Joins the parallel fuselage of a small unmanned aircraft to its tail cone. Datum: the joint plane and the fuselage's axis.

- Ahead: a tube 118 high and 114 wide, skin 1.2. Its roof is a removable cover, held by one M3 screw on top, 10 ahead of the joint.
- Behind: a cone that shrinks to half size in 504. Its belly is open from about 17 behind the joint, up to 28 below the side ridges.
- Longerons end at the joint, 57 out and 18 up; the rear ones turn in by 3.2°. An M3 screw enters each front one, 10 ahead.
- A latch servo, case 30 × 10, seats on a face 14 behind, its shaft 34.5 below the axis.
- Leads pass each side, 45.5 out and 7 below, into ways that start 34 behind.
- The wing's trailing edge, 72 ahead and 31 up, slides 13 aft on removal.
- Load: landing bends the tail upward with 85 N m.
- 120 a year.

The landing puts thrust into the tail's roof and pull into the front belly. Each works against the longerons and side walls near mid-height, over about 60 mm at most, so 85 N m is a couple of at least 1.4 kN. Neither roof nor belly has a skin to run into on the other side of the joint, so a plain hoop isn't enough.

I add two gussets that taper forward to 64 mm ahead and lead the roof's thrust into the longerons. They are 3.5 to 4.8 mm thick low down and 2.4 under the cover, and their slope lets the wing pass. Two 3 mm sills run 33.5 mm aft and carry the belly's pull past the opening's corners. A ramp in each sill leads the cables outward into their way.

The pull runs along the fuselage, across the layers of a part printed with its gussets up. Resin is about as strong that way as along the layers, so I print in resin. It doesn't melt, so the three M3 inserts are bonded in. Half of 1.4 kN on a sill's 27 mm² beside the opening's corner is 26 MPa, if the tail's skin takes none. I estimate 30 MPa at the worst corner, to be proved by a drop test.

CAD program (build123d, mm):

```python
"""Splice ring. x runs forward, with the joint at x = -850; y runs to the left, and z up from the fuselage's axis."""

import functools
import math
from build123d import *

BOND = 0.1
NOSE_X, JOINT_X, END_X = -165, -850, -1354
RADIUS, END_SCALE = 59, 0.5
RIDGE_Y, RIDGE_Z = 57, 18
CHINE_Y, CHINE_Z = 55.5, -12
SHELL = 1.2
LINING = SHELL + BOND  # from the outside to what is bonded within
STRIP = 1.2
LAP_DOWN = 11
LAP_UP = 10
SPLICE_SCREW_X = -840
HATCH_RIM = -28
WAY_X, WAY_Z, WAY = (-1050, -884), -17.8, (13, 5.6, 0.8)  # cable ways along the cone's sides: height in the boom's axes; width, depth, wall
CABLE_SLOT = (45.5, -7, 11, 26)
RING_X, RING_WALL = (-864, -832), 3
GUSSET, GUSSET_AXIS, GUSSET_WALLS = [(-786, 42), (-786, 32), (-794, 22), (RING_X[1], -26)], 35, (2.4, 4.8)  # outline as seen along an axis so far from upright; thickness under the cover, and with the longeron
SILL, SILL_END, SILL_ROOT, SILL_RAMP = 3, WAY_X[1] + 0.5, (10, 9), (4, 0.7)  # thickness; aft end; length and depth of its root; the leads' ramp ends so far ahead of the cable way, and so thick
RING_RELIEF = (12, 3.5, 1.2)  # no glue where the longerons' corners meet the hull's joint: length, height, depth
WING_Z = 31
SERVO_CASE = (30, 10, 35)
SERVO_AXIS = 7.5
SERVO_EARS = (-25.5, 10.5)
LATCH_Z = -34.5


def sin(angle):
    return math.sin(math.radians(angle))


def cos(angle):
    return math.cos(math.radians(angle))


def polar(r, angle):
    return r * cos(angle), r * sin(angle)


def seat(at, way, toward=None):
    """A place at a point, with its z along way."""
    return Plane(at, x_dir=toward, z_dir=way).location


def slab(x=(-1400, 300), y=(-1400, 1400), z=(-200, 400)):
    """All that lies between these limits."""
    (x0, x1), (y0, y1), (z0, z1) = sorted(x), sorted(y), sorted(z)
    return Solid.make_box(x1 - x0, y1 - y0, z1 - z0, Plane((x0, y0, z0)))


def peg(place, d, start, end):
    """A cylinder along the z of a place."""
    return place * Solid.make_cylinder(d / 2, end - start, Plane.XY.offset(start))


def taper(x):
    """The section's scale at x."""
    return 1 - (1 - END_SCALE) * max(JOINT_X - x, 0) / (JOINT_X - END_X)


def section(scale=1.0, inset=0.0):
    """The fuselage's section: arched roof, two flat sides with 3 degrees of draft, round belly."""
    ridge = (RIDGE_Y * scale - 1.02 * inset, RIDGE_Z * scale - 0.2 * inset)
    chine = (CHINE_Y * scale - inset, CHINE_Z * scale + 0.1 * inset)
    top = RADIUS * scale - inset
    with BuildSketch() as sketch:
        with BuildLine():
            Line(chine, ridge)
            ThreePointArc(ridge, (0, top), (-ridge[0], ridge[1]))
            Line((-ridge[0], ridge[1]), (-chine[0], chine[1]))
            ThreePointArc((-chine[0], chine[1]), (0, -top), chine)
        make_face()
    return sketch.face()


def station(x, inset=0.0):
    return Plane.YZ.offset(x) * section(taper(x), inset)


@functools.cache
def tube(inset=0.0, aft=JOINT_X, fore=NOSE_X):
    """The parallel part of the fuselage, solid."""
    return Solid.extrude(Plane.YZ.offset(aft) * section(1, inset), (fore - aft, 0, 0))


@functools.cache
def cone(inset=0.0, aft=END_X - 6, fore=JOINT_X):
    """The tail cone, solid."""
    return Solid.make_loft([station(x, inset).outer_wire() for x in (aft, fore)], ruled=True)


def on_skin(x, angle, inset=0.0):
    """A place on roof or belly with its z outward; the angle counts from the left side over the top."""
    y, z, top = (RIDGE_Y, RIDGE_Z, RADIUS) if sin(angle) > 0 else (CHINE_Y, CHINE_Z, -RADIUS)
    centre = (top**2 - y**2 - z**2) / (2 * (top - z))
    out_y, out_z = polar(abs(top - centre) * taper(x) - inset, angle)
    return seat((x, out_y, centre * taper(x) + out_z), (0, cos(angle), sin(angle)), (1, 0, 0))


def on_ridge(x, side):
    return seat((x, side * RIDGE_Y, RIDGE_Z), (0, side, 0), (1, 0, 0))


def side_wall(x, z, inset):
    """How far out the cone's flat side lies."""
    return CHINE_Y * taper(x) + (RIDGE_Y - CHINE_Y) * (z - CHINE_Z * taper(x)) / (RIDGE_Z - CHINE_Z) - 1.01 * inset


def longeron_room(scale=1.0, depth=LINING + STRIP + BOND):
    """What a frame gives up to the two longerons."""
    with BuildSketch() as sketch:
        with Locations((0, RIDGE_Z * scale - LAP_DOWN - 0.3)):
            Rectangle(130, LAP_DOWN + LAP_UP + 0.6, align=(Align.CENTER, Align.MIN))
        add(section(scale, depth), mode=Mode.SUBTRACT)
    return sketch.sketch


BOOM_PITCH = math.degrees(math.atan(RIDGE_Z * (1 - END_SCALE) / (JOINT_X - END_X)))
BOOM_YAW = math.degrees(math.atan(RIDGE_Y * (1 - END_SCALE) / (JOINT_X - END_X)))
BOOM = Pos(JOINT_X, 0, RIDGE_Z) * Rot(0, -BOOM_PITCH, 0)  # the plane of the cone's two ridges


def cable_way_place(side):
    """Its x runs forward along the cone's side, and its z toward that side."""
    ends = [Vector(x, side * side_wall(x, RIDGE_Z * taper(x) + WAY_Z, LINING), RIDGE_Z * taper(x) + WAY_Z) for x in WAY_X]
    along, up = ends[1] - ends[0], Vector(0, side * (RIDGE_Y - CHINE_Y), RIDGE_Z - CHINE_Z)
    return seat(ends[0], up.cross(along) * side, along)


def splice_inserts():
    """The top one holds the cover, the two at the sides the longerons."""
    return [on_skin(SPLICE_SCREW_X, 90, LINING + 0.1), *(on_ridge(SPLICE_SCREW_X, side) * Pos(0, 0, -3.4) for side in (1, -1))]


LATCH = seat((RING_X[0], 0, LATCH_Z), (-1, 0, 0), (0, 0, -1))
LATCH_SERVO = LATCH * Rot(0, 0, 90)


def servo_window(depth):
    """The opening for a servo's case and the holes for its two screws."""
    length, width, _ = SERVO_CASE
    return [slab((SERVO_AXIS - length - 0.25, SERVO_AXIS + 0.25), (-width / 2 - 0.25, width / 2 + 0.25), (-depth, 1)),
            *(peg(Pos(x, 0, 0), 2.3, -depth, 1) for x in SERVO_EARS)]


def ring_gusset():
    """On the left, ahead of the ring; its tip passes under the wing as that slides back."""
    thin, thick = GUSSET_WALLS
    with BuildPart() as gusset:
        with BuildSketch(Plane.YZ.offset(RING_X[1])):
            add(section(1, LINING))
            add(section(1, LINING + thin), mode=Mode.SUBTRACT)
            with BuildSketch():
                add(section(1, LINING))
                add(section(1, LINING + thick), mode=Mode.SUBTRACT)
                with Locations((0, WING_Z + RING_WALL)):
                    Rectangle(130, 60, align=(Align.CENTER, Align.MIN), mode=Mode.SUBTRACT)
            with Locations((0, RIDGE_Z - LAP_DOWN)):
                Rectangle(RADIUS, RADIUS, align=Align.MIN, mode=Mode.INTERSECT)
            add(longeron_room(), mode=Mode.SUBTRACT)
        extrude(amount=GUSSET[0][0] - RING_X[1])
        with BuildSketch(Plane.XY.rotated((-GUSSET_AXIS, 0, 0))):
            Polygon((RING_X[1], GUSSET[0][1]), *GUSSET[::-1], align=None)
        extrude(amount=2 * RADIUS, both=True, mode=Mode.INTERSECT)
    return gusset.part


def ring_sill():
    """On the left, behind the ring, along the rim of the belly's opening; a ramp takes the leads outward into the cable way."""
    (root, depth), (clear, toe), mouth = SILL_ROOT, SILL_RAMP, WAY_X[1] - WAY_X[0]
    wall, end, top, rim = RING_X[0] - JOINT_X, WAY_X[1] - JOINT_X, -LAP_DOWN - 0.5, HATCH_RIM + 0.5
    with BuildPart() as sill:
        add(cone(LINING, SILL_END))
        add(cone(LINING + SILL, SILL_END), mode=Mode.SUBTRACT)
        with BuildSketch(Plane(BOOM * Plane.XZ.location)):
            Polygon((1, top), (end - 1, top), (end - 1, rim), (wall - root, rim), (wall, rim - depth), (1, rim - depth), align=None)
        extrude(amount=-RADIUS, mode=Mode.INTERSECT)
        with BuildSketch(Plane(cable_way_place(1) * Plane.XZ.location).offset(-WAY[0] / 2)):
            Polygon((0, 1), (0, -WAY[1]), (mouth + wall - end, -WAY[1]), (mouth + wall - end, -SILL - BOND), (mouth + clear, -toe), (mouth + clear, 1), align=None)
        extrude(amount=WAY[0] + 1, mode=Mode.SUBTRACT)
    return sill.part


aft, fore = RING_X
length, height, depth = RING_RELIEF
with BuildPart() as splice:
    add(tube(LINING, JOINT_X, fore))
    add(cone(LINING, aft))
    with BuildSketch(Plane.YZ.offset(aft + RING_WALL)):
        add(section(taper(aft), LINING + 1.6))
        with Locations((-RIDGE_Y, RIDGE_Z), (RIDGE_Y, RIDGE_Z)):
            RectangleRounded(28, 29, 3, mode=Mode.SUBTRACT)
        with Locations((0, RADIUS)):
            RectangleRounded(10, 20, 2, mode=Mode.SUBTRACT)
    extrude(amount=fore - aft, mode=Mode.SUBTRACT)
    extrude(Plane.YZ.offset(JOINT_X) * longeron_room(), amount=fore - JOINT_X, dir=(1, 0, 0), mode=Mode.SUBTRACT)
    room = Plane.YZ.offset(JOINT_X) * longeron_room(1, LINING + STRIP + 1)
    for face in room.faces():
        side = math.copysign(1, face.center().Y)
        extrude(face, amount=40, dir=(-1, -side * sin(BOOM_YAW), -sin(BOOM_PITCH)), mode=Mode.SUBTRACT)
    with BuildSketch(Plane.YZ.offset(aft)):
        with Locations((-CABLE_SLOT[0], CABLE_SLOT[1]), (CABLE_SLOT[0], CABLE_SLOT[1])):
            SlotOverall(20, CABLE_SLOT[2], rotation=90)
        with Locations((0, 11)):
            RectangleRounded(66, 60, 20)
    extrude(amount=RING_WALL, mode=Mode.SUBTRACT)
    for arm in (ring_gusset(), ring_sill()):
        add([arm, arm.mirror(Plane.XZ)])
    relief = slab((JOINT_X - length / 2, JOINT_X + length / 2), z=(RIDGE_Z - LAP_DOWN - height, RIDGE_Z - LAP_DOWN))
    add(relief - tube(LINING + depth) - cone(LINING + depth), mode=Mode.SUBTRACT)
    add([LATCH_SERVO * tool for tool in servo_window(RING_WALL)], mode=Mode.SUBTRACT)
    add([peg(place, 4 + BOND / 2, -7, 3) for place in splice_inserts()], mode=Mode.SUBTRACT)

result = splice.part
```
